A robot's shoulder gears run in a 15 mm gap between a fixed post and the turning arm, and this part keeps fingers and grit out of their rear half and grease in. The datum is the shoulder axis on the post's outer face: x forward, y up, z towards the arm. The gear is 78 mm across, from z 2 to 15; its 36 mm pinion is centred at y −54, from z 1.5 to 14.5.

The arm's flat side turns at z 15 and never comes below y −44. On its far side, from z 18, the arm carries a guard plate that reaches 65 mm from the axis and sweeps over the pinion. The post is 60 mm wide below y −35 and 12 mm thick, holds a 42 mm bearing on the axis, and has M3 threads in its rear edge at y −46 and −62, z −6. A separate cover closes the front half, up to x 0.1. The turntable lies at y −86. Two are needed a year.

Grease and fingers need a thin wall that follows both gears, which nylon powder prints without a mould.

Two arcs, 2 mm thick, run 1.5 mm outside the gear's and the pinion's tips. The band ends 0.5 mm short of the arm, so it never rubs. Behind the gear there are only 2 mm, so the back wall is 1.2 mm there, with a 44 mm hole round the bearing.

The arm closes the front of the gap but doesn't reach the pinion's lower part. Below y −45 the case therefore gets its own lid, 2 mm thick and 0.8 mm clear of the pinion's end. It stands 2.3 mm past the arm's inner face, below the arm's flat side, and leaves 0.7 mm to the guard, so it mustn't grow thicker. The guard also covers the narrow opening between the lid and the arm's round end.

A 3 mm ear folds round the post's rear edge and takes two M3 screws through 3.4 mm holes. The case stops 0.1 mm short of x 0, which leaves 0.2 mm to the front cover. Printed nylon can come out 0.3 mm long, so if the two meet before both ears lie on the post, their ends are filed back.

The part in CadQuery (millimetres):

```python
"""Rear gear case."""

import cadquery as cq

WEB = 3.04
CLEAR = {3: 3.4}  # ISO 273
BEARING = {"6905": (25, 42, 9)}  # ISO 15
BEARING_PRESS = 0.02
SEAT = {size: (outside - BEARING_PRESS, width) for size, (_, outside, width) in BEARING.items()}

WIDTH = 600
MODULE = 1.5
PINION_TEETH = 22
GEAR_TEETH = 50
GEAR_W = 13
GEAR_CENTRES = MODULE * (PINION_TEETH + GEAR_TEETH) / 2
CASE_WALL, CASE_GAP, EAR_T, GEAR_CASE_BACK, GEAR_CASE_SCREW_Z = 2, 1.5, 3, 1.2, (-46, -62)
CHEEK_T = 12
RIGHT_CHEEK_X = 78
CHEEK_HALF = 30
UPPER_X = (20, 108)
UPPER_HALF = 44
UPPER_IN = (UPPER_X[0] + WEB, UPPER_X[1] - WEB)

GEAR_HUB = UPPER_IN[1] - GEAR_W - RIGHT_CHEEK_X - CHEEK_T
GEAR_TIP, PINION_TIP = MODULE * (GEAR_TEETH + 2) / 2, MODULE * (PINION_TEETH + 2) / 2


def make_rear_gear_case():
    """Rear half of the band that closes the slot between the post, at z = 0, and the arm; a lid below the arm covers the pinion's end."""
    slot, low, high = GEAR_HUB + GEAR_W, min(GEAR_CASE_SCREW_Z) - 6, max(GEAR_CASE_SCREW_Z) + 6
    ear_x = -(CHEEK_HALF + EAR_T)

    ear = (
        cq.Workplane("XY")
        .box(CHEEK_HALF + EAR_T, high - low, EAR_T, centered=False)
        .translate((ear_x, low, 0))
    )
    flange = (
        cq.Workplane("XY")
        .box(EAR_T, high - low, CHEEK_T - 1, centered=False)
        .translate((ear_x, low, -(CHEEK_T - 1)))
    )
    gear_band = cq.Workplane("XY").circle(GEAR_TIP + CASE_GAP + CASE_WALL).extrude(slot - 0.5)
    pinion_band = (
        cq.Workplane("XY")
        .center(0, -GEAR_CENTRES)
        .circle(PINION_TIP + CASE_GAP + CASE_WALL)
        .extrude(slot + 0.3 + CASE_WALL)
    )

    arm = cq.Workplane("XY", origin=(0, 0, slot - 0.5)).rect(WIDTH, 2 * (UPPER_HALF + 1)).extrude(slot)
    gear_room = cq.Workplane("XY", origin=(0, 0, GEAR_CASE_BACK)).circle(GEAR_TIP + CASE_GAP).extrude(slot)
    pinion_room = (
        cq.Workplane("XY")
        .center(0, -GEAR_CENTRES)
        .circle(PINION_TIP + CASE_GAP)
        .extrude(slot + 0.3)
    )
    bearing_room = cq.Workplane("XY").circle((SEAT["6905"][0] + 2) / 2).extrude(slot)
    front_half = cq.Workplane("YZ", origin=(-0.1, 0, 0)).rect(WIDTH, WIDTH).extrude(WIDTH / 2)
    screws = (
        cq.Workplane("YZ", origin=(ear_x, 0, 0))
        .pushPoints([(y, -CHEEK_T / 2) for y in GEAR_CASE_SCREW_Z])
        .circle(CLEAR[3] / 2)
        .extrude(EAR_T)
    )

    return (
        ear.union(flange)
        .union(gear_band)
        .union(pinion_band)
        .cut(arm)
        .cut(gear_room)
        .cut(pinion_room)
        .cut(bearing_room)
        .cut(front_half)
        .cut(screws)
    )


result = make_rear_gear_case()
```
